Turning this part raises and lowers a microscope's condenser by 25 mm, about one turn of its steel shaft. Measured outward along the shaft from the face of a friction washer, a brass collar 13 mm across fills the first 4 mm and the shaft's knurled end, 6.04 mm across, runs from 4.5 to 10.9 mm, while the flat side of the moving slide lies 2.9 mm behind that face. The shaft takes up to about 190 N mm to turn, its axis comes down to 69 mm above the stage, where culture vessels are pushed in beneath it, gloved and wet hands use it, it is wiped with 70% ethanol, and 2,000 are needed a year.

The diameter is a compromise between an easy turn and room for vessels. At 44 mm, 190 N mm needs 190 / 22 = 8.6 N at the rim, and 69 - 22 = 47 mm stays free above the stage at the lowest setting.

It is moulded in ABS as a cup, with a 2 mm end and a rim of about 2.4 mm. Both sides of the rim taper by about 2 degrees, so it leaves the mould easily. Twenty round flutes, 0.5 mm deep, run along the pull and give wet gloves a hold.

The hub starts 4.4 mm inside the rim. The collar thus disappears into the knob with 0.4 mm to spare, and the knob cannot press on it and change the friction.

The bore is 5.95 mm, so the shaft's 6.04 mm knurl bites in over 5.4 mm of length. A hub wall of 4 mm backs the press fit. A wider mouth leads the shaft in, and the closed end hides it.

The part in OpenSCAD (millimetres):

```openscad
// Lift knob.

$fn = 96;

BRAKE_T = 4;
d = 44;
height = 13;
count = 20;
size = 4;
bore = 5.95;
hub = BRAKE_T + 0.4;
r = d / 2;

// Points of an arc of radius size that rounds the corner p between a and b.
function rounded(a, p, b, size, steps = 8) =
    let (
        u = (a - p) / norm(a - p),
        v = (b - p) / norm(b - p),
        half = acos(u * v) / 2,
        centre = p + (u + v) / norm(u + v) * size / sin(half),
        from = p + u * size / tan(half) - centre,
        to = p + v * size / tan(half) - centre,
        sweep = 180 - 2 * half
    )
    [for (i = [0 : steps])
        centre + (from * sin(sweep * (1 - i / steps)) + to * sin(sweep * i / steps)) / sin(sweep)];

function xy(p) = [p[0], p[1]];

// A polygon through [x, y]; a third number rounds that corner.
module outline(points) {
    n = len(points);
    polygon([
        for (i = [0 : n - 1])
            each len(points[i]) > 2
                ? rounded(xy(points[(i + n - 1) % n]), xy(points[i]), xy(points[(i + 1) % n]), points[i][2])
                : [points[i]]
    ]);
}

module turned(profile) {
    rotate_extrude($fn = 120)
        outline(profile);
}

// Round flutes in a cone from r0 at z0 to r1 at z1.
module flutes(count, r0, r1, z0, z1, size, depth) {
    for (i = [0 : count - 1])
        rotate([0, 0, i * 360 / count])
            translate([r0 + size - depth, 0, z0])
                rotate([0, atan2(r1 - r0, z1 - z0), 0])
                    cylinder(r = size, h = z1 - z0 + 2);
}

difference() {
    turned([
        [0, height], [r - 0.4, height, 1.5], [r, 0], [r - 2.4, 0],
        [r - 2.8, height - 2, 1], [7.2, height - 2], [7, hub],
        [3.1, hub], [bore / 2, height - 7.5], [bore / 2, height - 2], [0, height - 2]
    ]);
    flutes(count, r, r - 0.4, 1.5, height, size, 0.5);
}
```
